Customers fit their own 4 mm round inductive switches to our gripper, one at each end. The holder has to grip a smooth barrel without crushing it and let the height be set. Datum: the housing's end face on its centreline, at the underside of an overhang; x outward, z up, mm.
- The switch stands upright at x 4, y 0, and reaches up into the overhang.
- The end face has an M3 thread at y -5.7, z -12, and a plain 3.1 hole, 4.5 deep, at y -5.7, z -3.
- Room: 13.5 outward under the overhang, 25 downward.
- Changing the switch must not loosen the holder, and the holder must not swing round.
- Both screws are reached from outside, along x.
- Coolant and vibration; 1,600 a year.

Two jobs, holding on and pinching, get a screw each. The block is 15 high, milled from 6061-T6 bar, slit with saws and anodised black.

The lower M3 screw passes through solid metal, so it never affects the grip on the switch. Above it, a 0.5 slit runs into the switch's bore, and a second cut across the back frees a leaf on the housing side. The upper screw goes through the front and threads into that leaf, drawing it onto the barrel. A flute in the back thins the leaf's root to 1, so a light turn closes it and the switch isn't crushed.

The slit into the bore is cut by a 32 mm saw. A 25 mm saw would reach as deep, but with its axis only 2.9 from the block's upper corner, and the saw's own bore is 8 wide, so its arbor would run into the block. The 32 mm saw's axis lies at y -12.9, 5.1 above the block's top. That leaves 6.6 to the corner, enough for a flange 12 across, and the slit still ends 0.95 clear of the mounting screw's hole. At the top the saw nicks the bore's far wall 0.3 deep, which leaves 1.5 there, more than the leaf's root has.

The block is 6.6 thick at the screws. An 8 mm pinch screw therefore stands out 1.4 at the back, into the plain hole, and stops the clamp from turning about its one mounting screw. The front bulges to 8.2 round the switch and is cut back beside it for the screw heads.

The part in build123d (millimetres):

```python
"""Sensor clamp. Its back lies on the housing's end face at x 0; z 0 is its underside, 15 below the brief's datum."""

from math import radians, tan
from build123d import *

BASE_LENGTH = 56
CLEARANCE = {3: 3.4, 4: 4.5, 5: 5.5}
POINT_ANGLE = 140
LEAD_IN = 0.3
SENSOR_X = 32
SENSOR_D = 4
CLAMP_H, CLAMP_T, CLAMP_CROWN, CLAMP_SHOULDER = 15, 6.6, 8.2, 6.8
CLAMP_FRONT, CLAMP_BACK, CLAMP_STEP = 3.8, 8.7, 2
CLAMP_SLIT, SLIT_SAW_D, SLIT_SAW_AT = 0.5, 32, (-12.9, 20.1)  # the slit ends above the mounting screw, and the saw's flange clears the block
CROSS_SLIT_Z, CROSS_SAW_D, CROSS_SAW_Y = 8.5, 16, -4  # frees the leaf that pinches the switch
LEAF_RELIEF, LEAF_RELIEF_R = 1, 4.5  # a flute in the clamp's back thins the leaf's root to 1
CLAMP_SCREW_Y, CLAMP_SCREW_PITCH = 5.7, 9
CLAMP_HOLE_D = 3.2
CLAMP_LOW_Z = (CLAMP_H - CLAMP_SCREW_PITCH) / 2
CLAMP_HIGH_Z = CLAMP_LOW_Z + CLAMP_SCREW_PITCH
UP = (0, 0, 1)
DOWN = (0, 0, -1)
RIGHT = (1, 0, 0)
HANGING = (Align.CENTER, Align.CENTER, Align.MAX)


def at(places, z, out=UP):
    """Places on a level face that looks toward out."""
    return Locations(*[Plane((x, y, z), z_dir=out) for x, y in places])


def on(points, out):
    """Places on an upright face that looks toward out."""
    return Locations(*[Plane(point, z_dir=out) for point in points])


def hole(d, depth, lead=0, point=False):
    """A hole into the face at each place, with a 45 degree lead-in and the drill's point."""
    Cylinder(d / 2, depth, align=HANGING, mode=Mode.SUBTRACT)
    if lead:
        Cone(d / 2, d / 2 + lead, lead, align=HANGING, mode=Mode.SUBTRACT)
    if point:
        with Locations((0, 0, -depth)):
            Cone(0, d / 2, d / 2 / tan(radians(POINT_ANGLE / 2)), align=HANGING, mode=Mode.SUBTRACT)


sensor = SENSOR_X - BASE_LENGTH / 2
with BuildPart() as clamp:
    with BuildSketch() as plan:
        with BuildLine():
            Polyline((CLAMP_SHOULDER, CLAMP_FRONT), (0, CLAMP_FRONT), (0, -CLAMP_BACK), (CLAMP_T, -CLAMP_BACK),
                     (CLAMP_T, -CLAMP_FRONT), (CLAMP_SHOULDER, -CLAMP_FRONT))
            ThreePointArc((CLAMP_SHOULDER, -CLAMP_FRONT), (CLAMP_CROWN, 0), (CLAMP_SHOULDER, CLAMP_FRONT))
        make_face()
        with Locations((CLAMP_T, -CLAMP_STEP)):  # the crown is cut back for the screw heads
            Rectangle(CLAMP_H, CLAMP_H, align=(Align.MIN, Align.MAX), mode=Mode.SUBTRACT)
        with Locations((LEAF_RELIEF - LEAF_RELIEF_R, 0)):
            Circle(LEAF_RELIEF_R, mode=Mode.SUBTRACT)
    extrude(amount=CLAMP_H)
    with at([(sensor, 0)], 0, DOWN):
        hole(SENSOR_D, CLAMP_H, LEAD_IN)

    # the lower screw mounts the clamp through solid metal, the upper one draws the leaf onto the switch
    with on([(CLAMP_T, -CLAMP_SCREW_Y, CLAMP_LOW_Z)], RIGHT):
        hole(CLAMP_HOLE_D, CLAMP_T)
    with on([(CLAMP_T, -CLAMP_SCREW_Y, CLAMP_HIGH_Z)], RIGHT):
        hole(CLEARANCE[3], CLAMP_T - sensor)
        hole(3, CLAMP_T)

    # two saw cuts part the leaf from the rest
    with BuildSketch(Plane.YZ.offset(sensor)):
        with Locations(SLIT_SAW_AT):
            Circle(SLIT_SAW_D / 2)
    extrude(amount=CLAMP_SLIT / 2, both=True, mode=Mode.SUBTRACT)
    with BuildSketch(Plane.XY.offset(CROSS_SLIT_Z)):
        saw_x = sensor + (CLAMP_SLIT - CROSS_SAW_D) / 2
        SlotCenterPoint((saw_x, -CLAMP_BACK), (saw_x, CROSS_SAW_Y), CROSS_SAW_D)
    extrude(amount=CLAMP_SLIT / 2, both=True, mode=Mode.SUBTRACT)

result = clamp.part
```
